This plate ends a wind tunnel boom and carries the drive that rolls the model's head. Datum: roll axis and front seat; angles run from horizontal.

- Behind: steel pipe, 273 × 6.5 mm, on the axis: an 80 mm neck, welded to the boom once this plate is machined.
- Five spacers, 24 mm across with M12 bolts, at radius 160 mm and −20, 35, 90, 145 and 200°.
- Drive housing: 200 mm wide, from 118 to 212 mm below the axis. M10 bolts at ±30 and ±88 mm, 10 mm dowels at ±60, all 199.5 mm below. The dowels align the joint.
- Air sleeve on the axis: 150 mm flange, 103.95 mm spigot 3 mm long, four M6 on a 132 mm circle at 45°. It may sit 1 mm proud of the seat.
- Two 4 mm leads pass at radius 167 mm, 60° and 114°.
- Loads: 4.5 kN m bending, 2.4 kN m torque.
- One a year.

The bolt circle must clear the 273 mm pipe behind. At radius 160 the M12 heads start 151 mm from the axis, 14 mm outside it, and a 350 mm disc takes them. A 200 mm wide apron reaches 212 mm down to back the whole drive housing.

The outline is laser cut from 25 mm S235, which welds readily to the pipe. That weld warps the plate, so seat, 104 mm bore and dowel holes are cut afterwards in one set-up.

Only the ring that spacers and housing stand on is skimmed, by 1 mm. A 224 mm boss stays proud in the middle for the sleeve. Four 6.6 mm holes between the sleeve's threads screw the plate to the mill's table.

The dowel holes are 10.03 mm, a slip fit, so the joint can be taken apart. Bolt holes are 13.5 and 11 mm, and two of 6.6 mm pass the leads.

CAD program (FreeCAD, mm):

```python
"""Boom flange. Its back, on the pipe, lies at z = 0 and its front seat at z = 24; y points up."""

import math
import FreeCAD as App
import Part
from FreeCAD import Vector


def sin(a):
    return math.sin(math.radians(a))


def cos(a):
    return math.cos(math.radians(a))


def tan(a):
    return math.tan(math.radians(a))


def polar(r, a):
    return (r * cos(a), r * sin(a))


def bolt_circle(d, n, start=0):
    return [polar(d / 2, start + 360 * k / n) for k in range(n)]


COARSE = {3: 0.5, 4: 0.7, 5: 0.8, 6: 1, 8: 1.25, 10: 1.5, 12: 1.75, 20: 2.5}
CLEAR = {3: 3.4, 4: 4.5, 5: 5.5, 6: 6.6, 8: 9, 10: 11, 12: 13.5, 20: 22, 24: 26}
TAP_RUNOUT = 3  # pitches of core hole under a blind thread
DRILL_POINT = 118


def drilled(top, at, d, depth):
    return [Part.makeCylinder(d / 2, depth, Vector(x, y, top - depth)) for x, y in at]


def core(m, depth):
    """Diameter and full depth of the drill that goes before the tap."""
    pitch = COARSE[m]
    return round(round((m - pitch + 0.02) / 0.1) * 0.1, 1), depth + TAP_RUNOUT * pitch


def tapped(top, at, m, depth):
    d, deep = core(m, depth)
    point = d / 2 / tan(DRILL_POINT / 2)
    holes = drilled(top, at, m, depth) + drilled(top - depth, at, d, deep - depth)
    return holes + [Part.makeCone(0, d / 2, point, Vector(x, y, top - deep - point)) for x, y in at]


def tooling(t, at):
    """Holes by which a plate is screwed to the mill's table"""
    return drilled(t, at, CLEAR[6], t)


DOWEL_SLIP = 0.03
SKIM = 1  # taken off a seat after welding
ROLL_TRAVEL = 10
HEIGHT_RANGE = (-15, 9)
ROLL_RANGE = (HEIGHT_RANGE[0] - ROLL_TRAVEL, HEIGHT_RANGE[1] + ROLL_TRAVEL)  # the whole travel at every height: the roll drive also undoes the arm's swing
MODULE = 4
TEETH = 66
WORM_D = 48
WHEEL_D = MODULE * TEETH
WORM_Y = -(WHEEL_D + WORM_D) / 2
ROLL_FLAG = 90
ROLL_SWITCHES = (ROLL_FLAG + ROLL_RANGE[0] - 5, ROLL_FLAG + ROLL_RANGE[1] + 5)
CASE_L = 200
CASE_Y = (-56, 38)
CASE_SCREWS, CASE_DOWELS = [(x, -43.5) for x in (-88, -30, 30, 88)], [(x, -43.5) for x in (-60, 60)]
POSTS = [polar(160, a) for a in (-20, 35, 90, 145, 200)]
DRIVE_SCREWS = [(x, WORM_Y + y) for x, y in CASE_SCREWS]
DRIVE_DOWELS = [(x, WORM_Y + y) for x, y in CASE_DOWELS]
DRIVE_APRON = (CASE_L, -WORM_Y - CASE_Y[0])  # the part of a plate that the worm housing lies on
END_RING_BLANK, END_RING_BOSS = 25, 224  # the seat is skimmed round this boss
END_RING_T = END_RING_BLANK - SKIM
END_RING_HOLES = drilled(END_RING_BLANK, POSTS, CLEAR[12], END_RING_BLANK) + drilled(END_RING_BLANK, DRIVE_SCREWS, CLEAR[10], END_RING_BLANK)
END_RING_DOWELS = drilled(END_RING_T, DRIVE_DOWELS, 10 + DOWEL_SLIP, END_RING_T)
SLEEVE_CIRCLE = 132
SLEEVE_PILOT = 104
SLEEVE_SCREWS = bolt_circle(SLEEVE_CIRCLE, 4, 45)
ROLL_D = 350
ROLL_LEAD_R = 167
BOOM_FLANGE_TOOLING = tooling(END_RING_BLANK, bolt_circle(SLEEVE_CIRCLE, 4))
BOOM_FLANGE_HOLES = END_RING_HOLES + tapped(END_RING_BLANK, SLEEVE_SCREWS, 6, 14) + drilled(END_RING_BLANK, [polar(ROLL_LEAD_R, a) for a in ROLL_SWITCHES], CLEAR[6], END_RING_BLANK)


def recess(top, outside, depth, inside):
    """A ring-shaped pocket in a face of the part."""
    base = Vector(0, 0, top - depth)
    return Part.makeCylinder(outside / 2, depth, base).cut(Part.makeCylinder(inside / 2, depth, base))


def drive_plate_blank(d, bore, t):
    x, low = DRIVE_APRON[0] / 2, -DRIVE_APRON[1]
    y = -math.sqrt((d / 2) ** 2 - x ** 2)  # where the apron leaves the round
    arc = Part.Arc(Vector(x, y, 0), Vector(0, d / 2, 0), Vector(-x, y, 0)).toShape()
    apron = Part.makePolygon([Vector(-x, y, 0), Vector(-x, low, 0), Vector(x, low, 0), Vector(x, y, 0)])
    outline = Part.Wire([arc] + apron.Edges)
    return Part.Face(outline).extrude(Vector(0, 0, t)).cut(Part.makeCylinder(bore / 2, t))


END_RING_REACH = 2 * math.hypot(DRIVE_APRON[0] / 2, DRIVE_APRON[1]) + 2
d = ROLL_D
bore = SLEEVE_PILOT

part = drive_plate_blank(d, bore, END_RING_BLANK)
part = part.cut(END_RING_DOWELS + BOOM_FLANGE_TOOLING + BOOM_FLANGE_HOLES)
part = part.cut(recess(END_RING_BLANK, END_RING_REACH, SKIM, END_RING_BOSS))

result = part.removeSplitter()
Part.show(result)
```
